A linear actuator tilts the turntable of a glass lifter, and this piece is where its rod takes hold.

Take the turntable's top face as z = 0. The 16 mm pin lies parallel to it at z = 100. It runs in a bought wrapped bush, 18 mm outside, sold 10, 12 or 15 mm long. The rod ends in a fork with a 14.6 mm gap, whose root is 24 mm from the pin's axis. As the turntable tilts, the fork swings from straight above the pin to almost level.

A steel block, 32 mm wide and 78 mm high, already stands on the turntable beside the piece and may support it on one side. The worst load is 12.4 kN, in the level position, so it acts almost parallel to the turntable. It comes with every pane set upright, outdoors. 400 pieces a year.

The load that counts pushes across the piece and not along it, so width matters most. The block supports it up to z = 78, which leaves a lever of 22 mm: 12,400 × 22 = 273 N m. A strip 40 mm wide and 12 mm thick has a section modulus of 3,200 mm³, so it sees 85 MPa there, against 355 for S355. Around the bore the stress is higher, and that needs a load test.

The 12 mm thickness matches a stock bush and leaves 1.3 mm on each side in the fork. The end is round about the pin with a 20 mm radius, so the fork's root clears it by 4 mm all through the swing.

The strip is laser-cut and welded to turntable and block. It is 4 mm wider than the block on each side, which gives the fillets a corner. The 18 mm seat is drilled and reamed after welding, since heat would spoil the press fit.

The part in build123d (millimetres):

```python
"""Actuator ear. Origin on the pin's axis, in one face of the strip; y points up, z along the pin, and the turntable's top face is at y = -100."""

from build123d import *

TUBE = 60
TUBE_Z = 80
TUBE_TOP = TUBE_Z + TUBE / 2
DECK_T = 8
DECK_TOP = TUBE_TOP + DECK_T
RING_H = 34
RING_STEP = 8
FACING = 2
RING_Z = DECK_TOP - FACING
TABLE_Z, TABLE_T = RING_Z + RING_H + RING_STEP - FACING, 12
TABLE_TOP = TABLE_Z + TABLE_T
EAR_R, EAR_T = 20, 12  # the rod pushes across the ear when the pane is upright; its eye lies in the fork
EYE_BUSH_D = 18  # wrapped bush to ISO 3547
EYE_LOW = 268
CUT = Mode.SUBTRACT
r = EAR_R
length = EYE_LOW - TABLE_TOP

with BuildPart() as part:
    with BuildSketch():
        Rectangle(2 * r, length, align=(Align.CENTER, Align.MAX))
        Circle(r)
        Circle(EYE_BUSH_D / 2, mode=CUT)
    extrude(amount=EAR_T)

result = part.part
```
